The front of a robot cell is open for loading by hand, and a see-through guard has to close what the hands don't need. Heights are from the floor, widths from the cell's middle. It mounts on the front faces of two posts, 38 mm wide, whose vertical slots for M6 nuts lie at ±376; a cross rail's lower edge is at 1115. On the right post a control box begins at 1092 and reaches inward to 358. Two steel stays hang from the rail at -233 and +196, down to 1067, with their edges 4 mm behind the posts' faces. Their upper legs, 3 mm thick, lie under the rail and reach 115 mm inward. Hands need a clear opening up to 1075 within ±190, and up to 1040 within ±300; outside that, close it down to about 950. People will lean on it, and the room's temperature may vary by 30 °C.

Polycarbonate, 6 mm thick, is clear and doesn't splinter when someone leans on it. The router cuts it from sheet in one outline, 790 mm wide and 205 mm high. The lower edge steps with the opening: 1085 in the middle, 1050 from 222 outward and 945 from 310 outward. The ears in front of the posts stop at 1085, 7 mm under the control box, while the part between the posts rises to 1150, over the rail's face, which is flush with the posts', and passes the box at 3 mm.

Inner corners have a 6 mm radius, so that no crack starts there. Between the outermost screws, 752 mm apart, the pane grows by 752 x 0.000065 x 30 = 1.5 mm; the 8.5 mm holes give M6 screws that room, under washers. In the middle, only 30 mm of the pane hang under the rail. A band that ended there, at 1115, would rest on the two stays after 4 mm, but between them only the edges of their upper legs would back it, along its top 3 mm, and from -118 to +81 nothing would, for 199 mm. Counted as free to turn over the legs' ends, which only push, it would bow by another 100 x 199³ / (48 x 2300 x 540) = 13 mm under 100 N in the middle, and 300 N would stress it to 300 x 199 / 4 / 180 = 83 MPa, where polycarbonate yields at about 60. So the pane reaches 35 mm up the rail's face, and three more M6 screws hold it there, at 1134, in the middle and at ±180. 300 N at the lower edge then bend it over the rail's edge: if only 50 mm of its width take them, that makes 300 x 30 / (50 x 6² / 6) = 30 MPa, half of yield. The screws, 19 mm above that edge, are pulled with 300 x 30 / 19 = 474 N in all, which a single M6 bears easily. Further out, where the pane hangs lower, the posts and, after 4 mm, the stays back it too.

The three nuts are asked of the rail's designer: they must be slid into its front slot before it goes between the posts, which close the slot's ends.

CAD program (OpenSCAD, mm):

```openscad
// Front guard, lying on its back: x is the width from the cell's middle, y the height over its lower edge, which is 945 from the floor, and z points to the front.

$fn = 96;
eps = 0.01;

PROFILE = 38;
HALF = PROFILE / 2;
POST_AT = 376;
INSIDE = POST_AT - HALF;
OUTSIDE = POST_AT + HALF;
FRONT_RAIL = 1134;
PANEL_T = 6;
GUARD_TOP = FRONT_RAIL + HALF - 3;  // between the posts, the rail's face backs it
GUARD_EAR = 1085;
GUARD_STEPS = [[0, 1085], [222, 1050], [310, 945]];  // from this far off the middle, the lower edge is this high
GUARD_SCREWS = concat(
    [for (x = [-POST_AT, POST_AT], y = [985, 1065]) [x, y]],
    [for (x = [-180, 0, 180]) [x, FRONT_RAIL]]
);  // into the posts and the rail
SCREW_D = 8.5;  // wide, so that the pane can grow
OUTER_R = 4;
INNER_R = 6;

middle = GUARD_STEPS[0][1];
inner = GUARD_STEPS[1][0];
step = GUARD_STEPS[1][1];
outer = GUARD_STEPS[2][0];
foot = GUARD_STEPS[2][1];

edge = [
    [inner, middle], [inner, step], [outer, step], [outer, foot],
    [OUTSIDE, foot], [OUTSIDE, GUARD_EAR],
    [INSIDE - 2, GUARD_EAR], [INSIDE - 2, GUARD_TOP]
];

// Rounds the outer corners by r_out and the inner ones by r_in.
module rounded(r_out, r_in) {
    offset(r = r_out) offset(delta = -r_out)
        offset(r = -r_in) offset(delta = r_in)
            children();
}

module outline() {
    rounded(OUTER_R, INNER_R)
        polygon(concat(
            edge,
            [for (i = [len(edge) - 1 : -1 : 0]) [-edge[i][0], edge[i][1]]]
        ));
}

module guard() {
    translate([0, -foot, 0])
        difference() {
            linear_extrude(PANEL_T) outline();
            for (p = GUARD_SCREWS)
                translate([p[0], p[1], -eps])
                    cylinder(d = SCREW_D, h = PANEL_T + 2 * eps);
        }
}

guard();
```
